On the front of a robot's tray, one part carries a camera and an emergency stop button. Measured from the tray's floor under the middle of the camera's back (x rearward, y to the right), the camera, 28 × 26 with M2 threads on 21 × 19, is centred 47.5 up, and its 3 mm lead plugs in from behind and leaves through a 6 × 12 window at x 25.5, y 6; the tray has M3 holes at x 14, y ±12, 4.5 mm holes at x 14, y ±22, and a 34.6 mm hole at x 37, y 40 for the button. Under the tray a channel 3.8 wide, its roof 3 below the floor, runs to the right along x 25.5 and across that hole; the camera's lead and the button's wires leave by it. That button needs a keyed 16.3 mm hole in a panel of at most 3.5, has a 30 mm head whose rim is 13 above the panel, and reaches 35 below it with its terminals; pupils may push the camera's support back with 100 N at 61 up, and the button down with 150 N.

Two heights, a keyed seat and a shroud through the tray make a shape for powder printing, so this is one PA12 piece, sintered on its side.

The upright is 54 × 62 × 5. A 100 N push acts 56 above the foot's top: 5,600 / 225 mm³ = 25 MPa, against about 45 for the material, before the rib behind it helps. That rib's top is also the saddle to which the camera lead is tied.

The button sits on a tower 37 across, with its seat 13 above the tray. The seat is 3.5 thick, with a keyway that takes the twist of release. The tower's wall rises 14 above the seat, 1 past the head's lower rim, so nothing gets wedged beneath. A small drain empties it. Below, a 34 mm shroud passes through the tray and surrounds the terminals. Two 4 mm pegs locate the foot, and two inserts take its screws.

The model, in CadQuery:

```python
"""Camera bracket. Its origin is the tray's floor under the middle of the camera's back; POST_X, WAY_X, STOP_AT and STAND_X count from the robot's middle."""

import cadquery as cq

PLAY = 0.3  # a side, between printed pieces that slide or slip together
LEAD_IN = 0.5
M2_CLEAR = 2.4
M3_CLEAR = 3.4
M3_INSERT = 4
SHORT_INSERT_L = 4
PEG_D = 4
PEG_H = 3
POST_X = 116
TRAY_FLOOR = 9
WAY, WAY_OFFSET = (6, 12), 5.5  # window for the camera's plug, in the upright and in the foot; the offset only sets WAY_X
WAY_X, WAY_Y = WAY_OFFSET - POST_X, 6  # the camera lead comes up through the tray here
WAY_W = 3.8
WAY_H = 6
STOP_AT = (-99, 40)  # the stop button faces up on this part's tower
TOWER_D, TOWER_BORE, TOWER_SEAT, TOWER_DRAIN = 37, 32, 13, (4, 2)  # the button's seat above the tray's floor
GUARD_H = 14  # the tower's wall rises from the seat past the head's rim, so that nothing gets under it
SHROUD_D, SHROUD_BORE, SHROUD_H = 34, 30, 23  # the tower stands on the tray's floor, and goes on through it round the terminals
STAND_X, STAND_W, STAND_H, STAND_T, STAND_R, STAND_FOOT = -136, 54, 62, 5, 6, 32
STAND_SCREWS, STAND_PEGS = [(14, -12), (14, 12)], [(14, -22), (14, 22)]
STAND_EDGE = 2
CAMERA_Z = 47.5
CAMERA_SCREWS = (21, 19)
SADDLE_L, SADDLE_W, SADDLE_H, SADDLE_Z, SADDLE_BAR = 16.5, 4, 7, 30, 3  # the camera lead is tied to it behind the bracket
BAND_W = 2.5
BAND_T = 1
STOP_HOLE = 16.3
STOP_GRIP = 3.5
STOP_KEYWAY = (1.9, 9.9)


def peg():
    return cq.Workplane().circle(PEG_D / 2).extrude(-PEG_H).edges("<Z").chamfer(LEAD_IN)


def stop_tower():
    """The stop button's keyed seat, with a drained guard above it and a shroud below; z = 0 is the tray's floor."""
    profile = [
        (SHROUD_BORE / 2, -SHROUD_H),
        (SHROUD_D / 2 - LEAD_IN, -SHROUD_H),
        (SHROUD_D / 2, -SHROUD_H + LEAD_IN),
        (SHROUD_D / 2, 0),
        (TOWER_D / 2, 0),
        (TOWER_D / 2, TOWER_SEAT + GUARD_H),
        (TOWER_BORE / 2, TOWER_SEAT + GUARD_H),
        (TOWER_BORE / 2, TOWER_SEAT),
        (STOP_HOLE / 2 + PLAY, TOWER_SEAT),
        (STOP_HOLE / 2, TOWER_SEAT - PLAY),
        (STOP_HOLE / 2, TOWER_SEAT - STOP_GRIP),
        (SHROUD_BORE / 2, TOWER_SEAT - STOP_GRIP),
    ]
    drain = cq.Workplane(origin=(0, 0, TOWER_SEAT)).box(TOWER_D, *TOWER_DRAIN, centered=(False, True, False))
    keyway = cq.Workplane(origin=(0, 0, TOWER_SEAT - STOP_GRIP)).box(
        *STOP_KEYWAY, STOP_GRIP, centered=(True, False, False)
    )
    channel = (  # in line with the tray's channel
        cq.Workplane(origin=(WAY_X - STOP_AT[0], 0, WAY_H - TRAY_FLOOR))
        .rect(WAY_W, SHROUD_D)
        .extrude(-SHROUD_H)
    )
    return (
        cq.Workplane("XZ")
        .polyline(profile)
        .close()
        .revolve(360, (0, 0), (0, 1))
        .cut(drain)
        .cut(keyway)
        .cut(channel)
    )


tower = (STOP_AT[0] - STAND_X, STOP_AT[1])

camera_holes = (
    cq.Workplane("YZ", origin=(0, 0, CAMERA_Z))
    .rect(WAY[1], WAY[0])
    .rarray(*CAMERA_SCREWS, 2, 2)
    .circle(M2_CLEAR / 2)
    .extrude(STAND_T)
)
upright = (
    cq.Workplane()
    .box(STAND_T, STAND_W, STAND_H, centered=(False, True, False))
    .edges("|X and >Z")
    .fillet(STAND_R)
    .faces("<X")
    .edges("not <Z")
    .fillet(STAND_EDGE)
    .cut(camera_holes)
)

foot = (
    cq.Workplane()
    .box(STAND_FOOT, STAND_W, STAND_T, centered=(False, True, False))
    .union(  # the foot runs on to the stop button's tower
        cq.Workplane(origin=(tower[0] - TOWER_D / 2, tower[1] - TOWER_D / 2, 0)).box(
            TOWER_D / 2, TOWER_D / 2, STAND_T, centered=False
        )
    )
    .cut(cq.Workplane().pushPoints([tower]).circle(TOWER_BORE / 2).extrude(STAND_T))
    .cut(cq.Workplane().pushPoints(STAND_SCREWS).circle(M3_CLEAR / 2).extrude(STAND_T))
    .cut(cq.Workplane().center(WAY_X - STAND_X, WAY_Y).rect(*WAY).extrude(STAND_T))
)

stand = (
    upright.union(foot)
    .edges(cq.selectors.NearestToPointSelector((STAND_T, 0, STAND_T)))
    .fillet(2)
    .cut(cq.Workplane().pushPoints(STAND_SCREWS).circle(M3_INSERT / 2).extrude(SHORT_INSERT_L))
)
for x, y in STAND_PEGS:
    stand = stand.union(peg().translate((x, y, 0)))
stand = stand.union(stop_tower().translate((*tower, 0)))

# a rib whose top is the saddle, with a window for the cable tie
saddle = cq.Workplane(origin=(STAND_T, 0, 0)).box(
    SADDLE_L - STAND_T, SADDLE_W, SADDLE_Z + SADDLE_H / 2, centered=(False, True, False)
)
tie_window = cq.Workplane(origin=(SADDLE_L - SADDLE_BAR - BAND_T - 2 * PLAY, 0, SADDLE_Z)).box(
    BAND_T + 2 * PLAY, SADDLE_W, BAND_W + 2 * PLAY, centered=(False, True, True)
)
stand = stand.union(saddle.cut(tie_window))

result = stand
```
